The head of a glazing robot hangs in a yoke with two side members, one each side; you design the side member. That makes 300 a year.

The datum is the tilt axis, x forward and z up. A 40 mm shaft passes through there. Two crossbars, 12 mm thick, join the side members at x 210, centred at z 441 and z -179. Each ends in a tenon 70 mm wide that should be welded through your part.

Between the crossbars the head turns about an upright axis at x 210. A hub of 90 mm diameter must swing out sideways through the plane of your part, anywhere from z 36 to z 227. With a 275 kg pane held out to the side, each end of your part is pushed sideways with 0.95 kN, in opposite directions. Weight here costs payload. The shaft's bores must line up across the yoke.

The hub needs the middle free, so the member curves round behind it: a C with a 300 mm mean radius and an 84 mm band, open to the front. It is plasma-cut from S355.

The sideways push sets the thickness. At the windows 36 mm of the band is left. With a lever of about 315 mm, 0.95 kN gives 300 Nm, and in 20 mm plate 300,000 / (36 × 20² / 6) = 125 MPa. Twist adds to that; about 170 MPa in all is an estimate to be tested. In 12 mm plate bending alone would reach 347 MPa, almost yield.

Seven windows of 68 × 48 mm, with 20 mm corners, take out 3.2 kg. None is cut at the shaft, where the band swells to a 50 mm radius.

The tenon slots are milled, with round ends that the weld fills. The shaft's bore is finished in line after welding. Two 6.6 mm holes hold the plate on the mill.

CAD program (build123d, mm):

```python
"""Arc, drawn flat: the origin is on the tilt axis, x is forward, y is the brief's z (up), and the thickness runs along z."""

import math
from build123d import *

PLATE = 12
SLOT_PLAY = 0.4  # round a tab or boss that is welded into a cut opening
PIN_PLAY = 0.03  # off a pin
FIXTURE_D = 6.6  # holes that hold a large plate on the mill
ARC_R = 300
ARC_BAND = 84
ARC_PIN_ANGLE = 206
ARC_PITCH = 17.4
ARC_SPAN = 83
ARC_WINDOW = (68, 48)
ARC_THICK = 20
ARC_X, ARC_Z = -ARC_R * math.cos(math.radians(ARC_PIN_ANGLE)), -ARC_R * math.sin(math.radians(ARC_PIN_ANGLE))
SHAFT_D = 40
SWING_X = 210
YOKE_HALF = 304
TENON = 70


def polar(r, degrees, about=(0, 0)):
    return (about[0] + r * math.cos(math.radians(degrees)), about[1] + r * math.sin(math.radians(degrees)))


def holes(d, *places):
    with Locations(*places):
        Circle(d / 2, mode=Mode.SUBTRACT)


ARC_FIXTURE = [(SWING_X + 24, ARC_Z + side * (YOKE_HALF - 24)) for side in (-1, 1)]
ARC_SLOTS = [(SWING_X, ARC_Z + side * (YOKE_HALF + PLATE / 2)) for side in (-1, 1)]
ARC_SLOT = (TENON + PLATE + SLOT_PLAY, PLATE + SLOT_PLAY)  # the weld round the tenon fills its round ends

centre = (ARC_X, ARC_Z)
with BuildPart() as p:
    with BuildSketch():
        SlotArc(Edge.make_three_point_arc(*(polar(ARC_R, 180 + a, centre) for a in (-ARC_SPAN, 0, ARC_SPAN))), ARC_BAND)
        with Locations(polar(12, ARC_PIN_ANGLE - 180)):
            Circle(50)
        for k in (-5, -4, -3, -2, -1, 1, 2):
            angle = ARC_PIN_ANGLE + k * ARC_PITCH
            with Locations(polar(ARC_R, angle, centre)):
                RectangleRounded(*ARC_WINDOW, 20, rotation=angle + 90, mode=Mode.SUBTRACT)
        with Locations(*ARC_SLOTS):
            SlotOverall(*ARC_SLOT, mode=Mode.SUBTRACT)
        holes(SHAFT_D + PIN_PLAY, (0, 0))
        holes(FIXTURE_D, *ARC_FIXTURE)
    extrude(amount=ARC_THICK)

result = p.part
```
